We need the pinion that drives a robot carriage along a hardened and ground rack. The rack is module 3, 20°, straight-toothed and 29 wide. The carriage must reach 1.5 m/s, and the gearbox output turns at 300 rpm at most and stands 380 N m. Thrust is 2.5 kN in normal running and 7 kN at the peak, in both directions. The gearbox shaft is 32 in diameter with a 10 mm wide key. Its seat is 29 long and runs up to a shoulder of 45; a screw in the shaft's end is there to hold the pinion against that shoulder. From the shoulder, the rack's teeth cover the span from 2 to 31 mm. A felt wheel keeps the teeth greased, and the place is under a cover. One for each machine, 100 a year.

Speed picks the tooth count. At 300 rpm, 31 teeth give only 1.46 m/s; 32 give 1.51. The pitch diameter is then 96, and the peak thrust asks 7,000 x 0.048 = 336 N m, inside the gearbox's 380.

I make it 30 wide, 1 mm more than the shaft's seat, so that the end screw clamps the pinion and not the shaft. It meets the rack over 28 mm. At the peak the tooth root sees about 7,000 / (28 x 3 x 0.365) = 228 MPa, which reverses with the direction. That calls for a case-hardened gear, so the steel is 16MnCr5.

It is a plain disc without a hub: turned, broached for the key, hobbed and hardened. The bore is then ground 0.02 under size for a press fit, and the flanks are ground as well, because hardening distorts them.

CAD program (build123d, mm):

```python
"""Track pinion."""

import math
from collections import namedtuple
from build123d import *

RACK_M = 3
PINION_TEETH = 32
PINION_W = 30
PINION_BORE = 32
KEYS = {12: (4, 2.5, 1.8), 14: (5, 3, 2.3), 19: (6, 3.5, 2.8), 24: (8, 4, 3.3), 28: (6, 3.5, 2.8), 30: (6, 3.5, 2.8), 32: (10, 5, 3.3), 38: (10, 5, 3.3), 45: (6, 3.5, 2.8)}
PRESS = 0.02
Z = Vector(0, 0, 1)
CUT = Mode.SUBTRACT


def outline(points, on=Plane.XY, radius=0):
    """A closed polygon on a plane; a third number on a point, or radius, rounds that corner."""
    edges, ends = [], []
    for before, corner, after in zip([points[-1], *points], points, [*points[1:], points[0]]):
        at, r = Vector(*corner[:2]), corner[2] if len(corner) > 2 else radius
        a, b = (Vector(*before[:2]) - at).normalized(), (Vector(*after[:2]) - at).normalized()
        half = math.radians(a.get_angle(b)) / 2
        ends.append((at + a * (r / math.tan(half)), at + (a + b).normalized() * (r / math.sin(half) - r) if r else None, at + b * (r / math.tan(half))))
    for (start, middle, end), following in zip(ends, [*ends[1:], ends[0]]):
        if middle is not None:
            edges.append(Edge.make_three_point_arc(start, middle, end))
        edges.append(Edge.make_line(end, following[0]))
    face = Face(Wire(edges))
    return on * (face if face.normal_at().Z > 0 else -face)


def oblong(x0, x1, y0, y1):
    return [(x0, y0), (x1, y0), (x1, y1), (x0, y1)]


Turned = namedtuple("Turned", "outer inner")


def stepped(outer, inner=(), edge=0.5):
    """A turned profile as (radius, z) from lists of (diameter, from, to), with a lead-in on every outside corner."""
    def side(steps, out):
        points = []
        for k, (d, z0, z1) in enumerate(steps):
            for z, other, way in ((z0, steps[k - 1] if k else None, 1), (z1, steps[k + 1] if k + 1 < len(steps) else None, -1)):
                rise = out * (d - other[0]) if other else d
                c = edge if rise > 2 * edge + 0.3 else 0
                points += [(d / 2 - out * c, z), (d / 2, z + way * c)][::way] if c and d else [(d / 2, z)]
        return points
    return Turned(side(outer, 1), side(inner, -1))


def half_section(shape, on=Plane.XY):
    inner = shape.inner or [(0, shape.outer[0][1]), (0, shape.outer[-1][1])]
    return outline([*shape.outer, *inner[::-1]], Plane(on.origin, on.x_dir, -on.y_dir))


def turn(shape, on=Plane.XY, mode=Mode.ADD):
    revolve(half_section(shape, on), Axis(on.origin, on.z_dir), mode=mode)


def keyway(d, z0, z1, on=Plane.XY):
    """Broached in a hub, toward +x."""
    width, _, depth = KEYS[d]
    extrude(outline(oblong(0, d / 2 + depth, -width / 2, width / 2), on.offset(z0)), z1 - z0, mode=CUT)


def tooth_flank(module, teeth, backlash):
    """(radius, half angle) up an involute flank of 20 degrees, from the root to the tip."""
    pitch, angle = module * teeth / 2, math.radians(20)
    base, root, tip = pitch * math.cos(angle), pitch - 1.25 * module, pitch + module
    involute = lambda a: math.tan(a) - a
    half = lambda r: (math.pi * module / 2 - backlash) / (2 * pitch) + involute(angle) - involute(math.acos(min(base / r, 1)))
    low = max(base, root + 0.3 * module)
    return [(root, half(low) + 0.12 * module / root), *((r, half(r)) for r in (low + (tip - low) * (k / 4) ** 1.3 for k in range(5)))]


BACKLASH = 0.05


def gear_outline(module, teeth, z):
    """A spur gear with a tooth on +x."""
    flank, edges = tooth_flank(module, teeth, BACKLASH), []
    at = lambda r, a: Vector(r * math.cos(a), r * math.sin(a), z)
    for k in range(teeth):
        mid, step = 2 * math.pi * k / teeth, 2 * math.pi / teeth
        up, down = [at(r, mid - a) for r, a in flank], [at(r, mid + a) for r, a in flank[::-1]]
        edges += [Edge.make_line(*up[:2]), Edge.make_spline(up[1:]), Edge.make_three_point_arc(up[-1], at(flank[-1][0], mid), down[0]), Edge.make_spline(down[:-1]),
                  Edge.make_line(*down[-2:]), Edge.make_three_point_arc(down[-1], at(flank[0][0], mid + step / 2), at(flank[0][0], mid + step - flank[0][1]))]
    return Face(Wire(edges))


PINION_SHAPE = stepped([(RACK_M * (PINION_TEETH + 2), 0, PINION_W)], [(PINION_BORE - PRESS, 0, PINION_W)])
shape = PINION_SHAPE
module = RACK_M
teeth = PINION_TEETH
bore = PINION_BORE

z0, z1 = shape.outer[0][1], shape.outer[-1][1]
with BuildPart() as wheel:
    extrude(gear_outline(module, teeth, 0), z1, dir=Z)
    if z0 < 0:
        turn(Turned([point for point in shape.outer if point[1] <= 0 and 2 * point[0] < module * teeth], ()))
    turn(Turned(shape.inner, ()), mode=CUT)
    if bore:
        keyway(bore, z0, z1)

result = wheel.part
```
